The forearm of a robot is rolled by a 400 W servo motor, and this is the first gear on that motor's shaft. The 14 mm shaft ends 12 mm in front of the motor's flange face and has a 9 mm socket, 19 mm deep, with a flat 3.5 mm from the axis over its innermost 8 mm. The mating wheel has 76 teeth of module 1, profile-shifted by −0.3, runs 16 to 26 mm in front of the same face, and is 45 mm away between axes; peak torque is 3.8 N m, speed up to 5,000 rpm, in oil. We need 1,500 a year.

The centre distance leaves 14 teeth of module 1. That few would be undercut, so the profile is shifted by +0.3, which matches the wheel and thickens the roots. The tooth force is 3.8 / 0.007 = 540 N, or about 150 MPa of bending. This suits case-hardened 16MnCr5.

Pinion and shank are one piece. The shank is 18 mm long and ground 0.02 mm over the socket, so it is chilled before it is pressed in, which spares the motor's bearings. A milled flat backs up the press fit against turning.

An 11 mm neck separates shank and teeth. It is thinner than the 12.1 mm root circle, so the hob runs out freely. The teeth are 12 mm wide and overlap the wheel by 1 mm on each side.

CAD program (build123d, mm):

```python
"""Axis 4 pinion."""

import math
from collections import namedtuple
from functools import cache
from build123d import *

FOREARM_LENGTH = 795  # axis 3 to axis 5
CENTRE = (0, 0)
LEAD_IN = 0.5  # chamfer of seats and turned edges
PRESS = 0.04  # twice what a pressed shank is ground over its socket
Key = namedtuple("Key", "wide long sunk room")  # DIN 6885 A, and its depth in shaft and hub
KEY_4 = Key(4, 10, 2.5, 1.8)
KEY_5 = Key(5, 14, 3, 2.3)
TUBE_KEY = KEY_4._replace(long=16)
KEY_FOR = {12: KEY_4, 17: KEY_5, 25: TUBE_KEY}  # by shaft; the 25 is a tube
RING_LEAD_ANGLE = 30
Gear = namedtuple("Gear", "module teeth backlash shift helix", defaults=[0, 0])
PINION_4 = Gear(1, 14, 0.03, 0.3)
Motor = namedtuple("Motor", "square length pilot circle bolt flange shaft reach")
MOTOR_L = Motor(126, 250, 110, 145, 8, 14, 22, 50)
MOTOR_S = Motor(60, 120, 50, 70, 5, 7, 14, 12)
MOTOR_KEY = 6
MOTOR_KEY_ROOM = 2.8
SHANK_D, SHANK_L, SHANK_FLAT = 9, 18, 3.5  # a small pinion's shank; it is chilled and pressed into its motor's shaft, which spares the bearings
MOTOR_WALL = 80
COUNTER_WHEEL_X = 96
WHEEL_W = 10
WAYS = {"+X": ((1, 0, 0), (0, 1, 0)), "-X": ((-1, 0, 0), (0, 1, 0)), "+Y": ((0, 1, 0), (1, 0, 0)),
        "-Y": ((0, -1, 0), (1, 0, 0)), "+Z": ((0, 0, 1), (1, 0, 0)), "-Z": ((0, 0, -1), (1, 0, 0))}  # normal, own x


def point(way, level, spot=CENTRE):
    """The point at level on the way's axis; spot gives the two other coordinates."""
    xyz = list(spot)
    xyz.insert("XYZ".index(way[1]), level)
    return tuple(xyz)


def on(way, level, spot=CENTRE, turn=0):
    """A place whose z points that way."""
    return Plane(point(way, level, spot), x_dir=WAYS[way][1], z_dir=WAYS[way][0]).location * Rot(0, 0, turn)


def polar(radius, angle, centre=CENTRE):
    return centre[0] + radius * math.cos(math.radians(angle)), centre[1] + radius * math.sin(math.radians(angle))


Cut = namedtuple("Cut", "kind name way level spots size depth cored pitch swing", defaults=[0, 0, 0])


def mouth_of(cut, spot):
    return Pos(point(cut.way, cut.level, spot)) * Rot(0, cut.swing, 0) * on(cut.way, 0)


def pocket(name, way, level, spots, size, depth, cored=0):
    return Cut("pocket", name, way, level, spots, size, depth, cored)


def first_drill(cut):
    """Diameter and depth of the drilled hole under a thread or a reamed hole."""
    if cut.kind == "tap":
        return round(cut.size - cut.pitch + 0.01, 1), cut.depth + 3 * cut.pitch
    return (round(cut.size - 0.2, 1), cut.depth + 1) if cut.kind == "ream" else (cut.size, cut.depth)


def drill_point(d):
    return d / 2 * math.tan(math.radians(20))


@cache
def cutter(cut):
    """The room that a feature takes, with its mouth on z = 0."""
    over = 0.5 * (cut.kind == "face")
    if isinstance(cut.size, tuple):
        with BuildPart() as room:
            with BuildSketch(level(over)):
                RectangleRounded(*cut.size)
            extrude(amount=-cut.depth - over)
        return room.part
    if cut.kind == "ring":
        return Pos(0, 0, -cut.depth) * washer(cut.cored, cut.size, cut.depth)
    r = cut.size / 2
    if cut.kind == "cone":
        return revolved([(0, 0), (r + cut.depth * math.tan(math.radians(RING_LEAD_ANGLE)), 0), (r, -cut.depth), (0, -cut.depth)])
    wall = [(r + LEAD_IN, 0), (r, -LEAD_IN), (r, -cut.depth)] if cut.kind == "seat" else [(r, over), (r, -cut.depth)]
    if cut.kind not in ("drill", "tap", "ream"):
        return revolved([(0, over), *wall, (0, -cut.depth)])
    d, depth = first_drill(cut)
    below = [(d / 2, -cut.depth), (d / 2, -depth)] if depth > cut.depth else []
    return revolved([(0, 0), *wall, *below, (0, -depth - drill_point(d))])


def machine(cuts):
    """Takes the features off the part that is being built."""
    for kinds in (("face",), ("pocket", "seat", "ring"), ("sink", "cone"), ("drill", "tap", "ream")):
        rooms = [mouth_of(cut, spot) * cutter(cut._replace(spots=None)) for cut in cuts if cut.kind in kinds for spot in cut.spots]
        if rooms:
            add(rooms, mode=Mode.SUBTRACT)


def outline(corners):
    """A face through corners (x, y) or (x, y, radius)."""
    points = [c[:2] for c in corners]
    if sum(a[0] * b[1] - b[0] * a[1] for a, b in zip(points, points[1:] + points[:1])) < 0:
        points.reverse()
    with BuildSketch() as sketch:
        Polygon(*points, align=None)
        for x, y, radius in (c for c in corners if len(c) == 3):
            fillet(sketch.vertices().sort_by_distance((x, y, 0))[0], radius)
    return sketch.face()


def oblong(x0, x1, y0, y1, radius=0):
    return outline([(x, y, radius) if radius else (x, y) for x, y in ((x0, y0), (x1, y0), (x1, y1), (x0, y1))])


def level(z):
    return Plane.XY.offset(z)


def revolved(profile):
    """A solid about z from corners (radius, z) or (radius, z, fillet)."""
    with BuildPart() as solid:
        revolve(Plane.XZ * outline(profile), Axis.Z)
    return solid.part


Turned = namedtuple("Turned", "outside inside", defaults=[()])


def lands(steps):
    """The steps as (diameter, from z, to z)."""
    ends = [steps[0], *(z for _, z in steps[1:])] if steps else []
    return [(d, a, b) for (d, b), a in zip(steps[1:], ends)]


def contour(steps, metal):
    """Corners (radius, z) along the steps, with a chamfer on each open edge but those of circlip grooves. metal: -1 for an outside, 1 for a bore."""
    row, corners = lands(steps), []
    for k, (d, a, b) in enumerate(row):
        for z, inward, near in ((a, 1, row[k - 1] if k else None), (b, -1, row[k + 1] if k + 1 < len(row) else None)):
            broken = d and b - a > 1.2 and (near is None or (near[0] - d) * metal / 2 > 1.5 * LEAD_IN)
            corners += [(d / 2 + metal * LEAD_IN, z), (d / 2, z + inward * LEAD_IN)][::inward] if broken else [(d / 2, z)]
    return corners


def turned(shape):
    first, last = shape.outside[0], shape.outside[-1][1]
    bore = contour(shape.inside or (first, (0, last)), 1)
    return revolved(contour(shape.outside, -1) + bore[::-1])


def keyway_sizes(bore):
    return (MOTOR_KEY, MOTOR_KEY_ROOM) if bore == MOTOR_L.shaft else (KEY_FOR[round(bore)].wide, KEY_FOR[round(bore)].room)


def cut_keyway(bore):
    """Broaches a keyway toward +x through the part that is being built."""
    width, room = keyway_sizes(bore)
    extrude(oblong(0, bore / 2 + room, -width / 2, width / 2), FOREARM_LENGTH, both=True, mode=Mode.SUBTRACT)


PRESSURE = math.radians(20)


def pitch_radius(gear):
    return gear.module * gear.teeth / 2 / math.cos(math.radians(gear.helix))


def tip(gear):
    return 2 * (pitch_radius(gear) + gear.module * (1 + gear.shift))


def pressure_angle(gear):
    """In the plane across the axis."""
    return math.atan(math.tan(PRESSURE) / math.cos(math.radians(gear.helix)))


def base_radius(gear):
    return pitch_radius(gear) * math.cos(pressure_angle(gear))


def twist(gear):
    """Degrees a millimetre along the axis."""
    return math.degrees(math.tan(math.radians(gear.helix)) / pitch_radius(gear))


def half_tooth(gear, radius, play=1):
    """Half the angle of an involute tooth at a radius, in degrees; play: -1 for the room that its mate leaves it."""
    thick = gear.module * (math.pi / 2 + 2 * gear.shift * math.tan(PRESSURE)) - play * gear.backlash
    lean, roll = pressure_angle(gear), math.acos(min(base_radius(gear) / radius, 1))
    return math.degrees(thick / (gear.module * gear.teeth) + math.tan(lean) - lean - math.tan(roll) + roll)


def flank_points(gear):
    """Half a tooth gap about +x: the edge of its floor, and the points of the flank's one arc, or two on a small pinion."""
    root, top = tip(gear) / 2 - 2.25 * gear.module, tip(gear) / 2 + 0.05
    foot = max(base_radius(gear), root + 0.2 * gear.module)
    radii = [foot + part * (top - foot) for part in ((0, 0.1, 0.3, 0.6, 1) if gear.teeth < 30 else (0, 0.4, 1))]
    flank = [polar(r, 180 / gear.teeth - half_tooth(gear, r)) for r in radii]
    return (root, flank[0][1] - 0.15 * gear.module), flank


def tooth_gap(gear):
    """One gap between two teeth, about +x, open past the tips."""
    floor, flank = flank_points(gear)
    with BuildSketch() as gap:
        with BuildLine():
            Polyline((floor[0], 0), floor, flank[0])
            for k in range(0, len(flank) - 1, 2):
                ThreePointArc(*flank[k:k + 3])
            Line(flank[-1], (tip(gear) / 2 + gear.module, 0))
            mirror(about=Plane.XZ)
        make_face()
    return gap.face()


def cut_teeth(gear, z0, z1):
    """Hobs the part that is being built; at z0 a tooth stands on +x."""
    if gear.helix:
        section, length = Rot(0, 0, -twist(gear)) * (level(z0 - 1) * tooth_gap(gear)), z1 - z0 + 2
        gap = Solid.extrude_linear_with_rotation(section, (0, 0, z0 - 1), (0, 0, length), twist(gear) * length)
    else:
        gap = Solid.extrude(level(z0) * tooth_gap(gear), (0, 0, z1 - z0))
    add([Rot(0, 0, 360 * (k + 0.5) / gear.teeth) * gap for k in range(gear.teeth)], mode=Mode.SUBTRACT)


Spur = namedtuple("Spur", "gear blank teeth bore cuts", defaults=[0, ()])


def motor_pinion(gear, wheel_x):
    """From the motor's face: a shank with a flat, a neck, and teeth 1 wider than the wheel on each side."""
    start, shank = wheel_x - MOTOR_WALL - 1, MOTOR_S.reach - SHANK_L
    flat = pocket("flat", "+X", SHANK_D / 2 + 1, [(0, shank + 1)], (24, 14, 5.2), SHANK_D / 2 + 1 - SHANK_FLAT)
    return Spur(gear, Turned((shank, (SHANK_D + PRESS / 2, MOTOR_S.reach), (11, start), (tip(gear), start + WHEEL_W + 2))), (start, start + WHEEL_W + 2), 0, [flat])


AXIS_4_PINION = motor_pinion(PINION_4, COUNTER_WHEEL_X)


def washer(bore, outside, thick):
    return revolved([(bore / 2, 0), (outside / 2, 0), (outside / 2, thick), (bore / 2, thick)])


wheel = AXIS_4_PINION

with BuildPart() as gear:
    add(turned(wheel.blank))
    machine(wheel.cuts)
    if wheel.bore:
        cut_keyway(wheel.bore)
    cut_teeth(wheel.gear, *wheel.teeth)

result = gear.part
```
